This is the lower half of a strut's top mount. It holds a rubber bush from below and passes the spring's force to the car's tower. The datum is its upper face, on which a 3 mm cover lies.

- Three studs with knurls of 8.6 mm mean diameter are pressed in from below, on a 120 mm circle.
- The bush needs a pocket 70 mm in diameter and 15 mm deep. A steel disc in it, 58 mm across, pulls down with up to 8,100 N.
- A 25 mm sleeve passes through the pocket's floor and tilts by 5° about the datum.
- The spring's seat pushes up with 8,400 N, on a ring of about 89 to 92 mm. The tower backs the cover outside 90 mm.
- Room: 155 mm across. A body seam lies 65 mm from the axis, 37° clockwise from one stud, seen from above.
- Salt and water; 20,000 a year.

The spring's push goes almost straight through the flange into the tower, so the rubber pocket decides the thickness. Its floor carries 8,100 N on a mean radius of about 23 mm, 13.4 mm inside the wall's middle. Taken as a plain strip, 3 mm sheet sees about 315 MPa; the floor's closed ring shape lowers that. At 2.5 mm the same sum gives 450 MPa, so I stay at 3 mm S355.

The pocket is drawn 70 mm wide and 15 mm deep, with 6 mm inside bends. The floor's hole is 32 mm: the tilted sleeve reaches a radius of 14.1 mm at the floor's underside, so about 2 mm stays free.

The flange is 138 mm across, which leaves almost 5 mm of metal outside the 8.5 mm stud holes. A flat 61 mm from the axis clears the seam.

The plate is blanked, drawn in two stages, trimmed and then pierced, so the holes keep their place. It is painted before the rubber goes in.

The model, in OpenSCAD:

```openscad
// Top plate.

$fn = 96;

lying_roll = 37;
plate_t = 3;
plate_d = 138;
plate_flat = 61;
pot_d = 70;
pot_depth = 15;
pot_hole = 32;
plate_bend = 6;
stud_circle = 120;
studs = 3;
knurl_d = 8.5;

wall = (pot_d + plate_t) / 2;
floor = -(pot_depth + plate_t);
bend_mid = plate_bend + plate_t / 2;
eps = 0.1;

// Points of an arc from angle a to angle b, without its first point
function arc(centre, r, a, b, steps = $fn / 4) = [
    for (i = [1 : steps])
        let (t = a + (b - a) * i / steps)
            centre + r * [cos(t), sin(t)]
];

// The two bends of the pot wall meet halfway down
module plate() {
    lower_bend = [wall - bend_mid, floor / 2];
    upper_bend = [wall + bend_mid, floor / 2];

    rotate_extrude($fn = 288)
        polygon(concat(
            [[pot_hole / 2, floor], [wall - bend_mid, floor]],
            arc(lower_bend, plate_bend + plate_t, -90, 0),
            arc(upper_bend, plate_bend, 180, 90),
            [[plate_d / 2, -plate_t], [plate_d / 2, 0], [wall + bend_mid, 0]],
            arc(upper_bend, plate_bend + plate_t, 90, 180),
            arc(lower_bend, plate_bend, 0, -90),
            [[pot_hole / 2, floor + plate_t]]
        ));
}

// Flat on the rim
module beyond_flat() {
    rotate(-lying_roll)
        translate([plate_flat + plate_d / 2, 0, 0])
            cube(plate_d, center = true);
}

difference() {
    plate();
    beyond_flat();
    for (i = [0 : studs - 1])
        rotate(i * 360 / studs)
            translate([stud_circle / 2, 0, -plate_t - eps])
                cylinder(d = knurl_d, h = plate_t + 2 * eps);
}
```
